A towing vehicle's narrow tail has two side plates; this is one of them. It joins a cross wall to the rear panel and carries part of a step box bolted on behind. Take y from the rear panel's inner face towards the cross wall, and heights from the floor.

- Cross wall at y 148, welded.
- A castor bridge rests on the plate's top edge, 155 high, and is welded to it.
- Rear panel, 3 mm thick: M4 screws 92 and 140 high.
- Step box, behind the panel: M6 screws from inside, 36 and 70 high. All four screws are 19 mm in from the plate's outer face.
- A person on the box's far corner puts 1.45 kN down on this side, 82 mm behind the panel's inner face.
- A castor swings 5 mm outside the plate, so nothing may project there.
- The panel's floor lies below, with its top 23 high.
- 100 a year.

Seen from the side, this is a bracket that holds a foot's weight 230 mm from its weld: 1,450 × 230 = 333 N m. A 4 mm plate, 128 mm high, takes that at 30 MPa without help from the castor bridge. It runs from 27 to 155 mm, which leaves 4 mm over the panel's floor.

The flange turns inwards, away from the castor. It is 26 mm wide and takes all four screws in one row: two M4 threads for the panel, and two 6.6 mm holes for the box's M6 screws, whose heads sit inside the tail.

S235, one laser blank and one bend suit a plate that is then welded on two edges. The flange is drilled and tapped after welding, so that the rows on both sides line up. Its hardest-worked place is around the upper M6 screw, which should be proved by loading the finished box.

CAD program (CadQuery, mm):

```python
"""Left tail cheek."""

import cadquery as cq

CLEARANCE = {3: 3.4, 4: 4.5, 5: 5.5, 6: 6.6, 8: 9}
TOP_Z = 165
TAIL_X, TAIL_Y = 103, 735  # the castors swing 5 clear of the tail
BAY_Y, BAY_L = 367, 424  # middle and length of the bay between the bulkheads
BAY_REAR = BAY_Y + BAY_L / 2
WALL_T = 5
CHEEK_T = 4
BRIDGE_T = 10
PANEL_T = 3
BRIDGE_Z = TOP_Z - BRIDGE_T
CHEEK_Z, CHEEK_FLANGE, CHEEK_SCREW = 27, 26, 19
TAIL_SCREWS_Z = (92, 140)  # of the end panels
TAIL_CHEEK_L = TAIL_Y - PANEL_T - BAY_REAR - WALL_T
APRON_SCREWS = [(side * (TAIL_X - CHEEK_SCREW), z) for side in (-1, 1) for z in (36, 70)]  # through the tail cheeks

length = TAIL_CHEEK_L

# a sheet that is bent to an inner radius of its thickness
plate = (
    cq.Workplane("XY", origin=(0, 0, CHEEK_Z))
    .moveTo(-CHEEK_FLANGE, 0)
    .lineTo(-2 * CHEEK_T, 0)
    .tangentArcPoint((0, 2 * CHEEK_T), relative=False)
    .lineTo(0, length)
    .lineTo(-CHEEK_T, length)
    .lineTo(-CHEEK_T, 2 * CHEEK_T)
    .tangentArcPoint((-2 * CHEEK_T, CHEEK_T), relative=False)
    .lineTo(-CHEEK_FLANGE, CHEEK_T)
    .close()
    .extrude(BRIDGE_Z - CHEEK_Z)
)

screws = (
    cq.Workplane("XZ")
    .pushPoints([(-CHEEK_SCREW, z) for z in TAIL_SCREWS_Z])
    .circle(4 / 2)
    .extrude(-CHEEK_T)
)
apron_screws = (
    cq.Workplane("XZ")
    .pushPoints([(-CHEEK_SCREW, z) for x, z in APRON_SCREWS if x > 0])
    .circle(CLEARANCE[6] / 2)
    .extrude(-CHEEK_T)
)

result = plate.cut(screws).cut(apron_screws)
```
